The upper link of a light robot arm needs a long member between two end pieces whose shoulders stand 434 mm apart; each enters it with a spigot 28.8 mm across and 25 mm long, to be bonded, with an M2.5 thread 9 mm and a 2 mm pin hole 18 mm from its shoulder. Both rows of holes face along the joints' parallel axes, about which the link is bent with up to 28 N·m, and on the same side the lead of a 22 mm motor inside each end passes a rubber grommet for a 10 mm hole, centred 76 mm from the lower shoulder and 88 mm from the upper. A 3 mm driver must pass along the outside to screws 17.7 mm from the centre line, mass counts, and two are made a year.

A round drawn tube needs only sawing and drilling, and it is stiff in twist as well as in bending. The driver allows a radius of 17.7 - 1.5 = 16.2 mm, so I take 32 mm outside. The bore is 29 mm, which leaves 0.1 mm round the spigots for adhesive.

With that 1.5 mm wall, 28 N·m gives 28,000 / 1,047 = 27 MPa, far below what 6061-T6 bears. The tube weighs about 170 g. It is anodised.

All six holes lie in one line along one side. That side faces along the bending axis, where bending hardly stresses the wall, so the two 10 mm holes cost little strength.

The screw holes are 2.9 mm and the pin holes 2 mm. One jig drills both ends, since the pins decide whether the two joint axes are parallel.

The model, in CadQuery:

```python
"""Upper tube."""

import cadquery as cq

UPPER_ARM = 530  # from axis to axis
CLEAR = {1.6: 1.8, 2: 2.4, 2.5: 2.9, 3: 3.4, 4: 4.5}
NECK_FACE = 22
TUBE_D, TUBE_WALL = 32, 1.5
TUBE_BORE = TUBE_D - 2 * TUBE_WALL
LONG_NECK, SHORT_NECK = 32, 20  # from the flange's seat to the tube's end
TUBE_SCREW_AT = 9
TUBE_PIN_D = 2
TUBE_PIN_AT = 18
UPPER_TUBE_L = UPPER_ARM - 2 * NECK_FACE - LONG_NECK - SHORT_NECK
GROMMET_HOLE = 10
GROMMET_AT = 130


def end_holes(length):
    # one jig drills both ends, so that the pins keep the link's two axes parallel
    return [(z, d) for at, d in ((TUBE_SCREW_AT, CLEAR[2.5]), (TUBE_PIN_AT, TUBE_PIN_D)) for z in (at, length - at)]


UPPER_TUBE_HOLES = [
    *end_holes(UPPER_TUBE_L),
    (GROMMET_AT - NECK_FACE - LONG_NECK, GROMMET_HOLE),
    (UPPER_TUBE_L - GROMMET_AT + NECK_FACE + SHORT_NECK, GROMMET_HOLE),
]

result = cq.Workplane("XY").circle(TUBE_D / 2).circle(TUBE_BORE / 2).extrude(UPPER_TUBE_L)
for z, d in UPPER_TUBE_HOLES:
    result = result.cut(cq.Workplane("YZ", origin=(0, 0, z)).circle(d / 2).extrude(TUBE_D))
```
